Front bearing for the pointer shaft of a dial thermometer; it also keeps the dial on its journal. Heights run forward from the journal's front end.

- Journal: Ø5.85, with a bore of Ø3, 7 mm deep, then a passage of Ø2.8.
- Dial: 0.6 mm thick, hole Ø6, front face at 0. A spring pushes it forward with 22 N. It must still turn when adjusted.
- The dial is flat out to a radius of 5.6 mm; beyond that it has raised bumps.
- Shaft: Ø0.8 stainless. It turns about 320° and slides 0.7 mm as the grill heats. It is already in place, standing 6.1 mm out of the journal, when this part is fitted.
- The pointer's hub comes as near as +3.1 mm when the lid is knocked.
- No lubricant; up to 170 °C.

Make 20,000 a year.

Free-cutting brass C360 runs dry against a stainless shaft and turns quickly. Shank, flange and bearing hole are cut in one chucking, so they share an axis.

The flange is Ø9 and 1 mm thick. It overlaps the dial's hole by 1.5 mm a side, stays clear of the bumps and ends 2.1 mm short of the hub at its nearest. It seats on the journal's end, and the spring holds the dial against it with friction that a deliberate turn overcomes.

The shank is knurled to 3.02 mm and pressed 5 mm into the Ø3 bore, to hold against the 22 N.

The bearing hole is 0.9 mm, 0.05 mm clear of the shaft a side. Only about 1.8 mm of its length bears, so a slightly tilted shaft is less likely to bind. Behind it the bore opens to 1.5 mm, and the drill's 118° point is left as a funnel that leads the hole over the standing shaft.

The model, in OpenSCAD:

```openscad
// Bush.

$fn = 96;

DRILL_POINT = 118;  // the cone at the end of the relief bore funnels the shaft
BUSH_D = 9;
BUSH_H = 1;
BUSH_EDGE = 0.2;
BUSH_SHANK = 3.02;  // knurled
BUSH_SHANK_L = 5;
BUSH_BORE = 1.5;  // relief behind the bearing
BUSH_BORE_L = 4;
BEARING_D = 0.9;

eps = 0.01;

// The length of a drill's point, up to the diameter d.
function point_depth(d) = d / 2 / tan(DRILL_POINT / 2);

bore_end = BUSH_BORE_L - BUSH_SHANK_L;

module bore() {
    rotate_extrude()
        polygon([
            [0, -BUSH_SHANK_L - eps],
            [BUSH_BORE / 2, -BUSH_SHANK_L - eps],
            [BUSH_BORE / 2, bore_end],
            [0, bore_end + point_depth(BUSH_BORE)],
        ]);
}

module bush() {
    difference() {
        rotate_extrude()
            polygon([
                [0, -BUSH_SHANK_L],
                [BUSH_SHANK / 2 - BUSH_EDGE, -BUSH_SHANK_L],
                [BUSH_SHANK / 2, -BUSH_SHANK_L + BUSH_EDGE],
                [BUSH_SHANK / 2, 0],
                [BUSH_D / 2, 0],
                [BUSH_D / 2, BUSH_H - BUSH_EDGE],
                [BUSH_D / 2 - BUSH_EDGE, BUSH_H],
                [0, BUSH_H],
            ]);
        translate([0, 0, -BUSH_SHANK_L - eps])
            cylinder(d = BEARING_D, h = BUSH_SHANK_L + BUSH_H + 2 * eps);
        bore();
    }
}

bush();
```
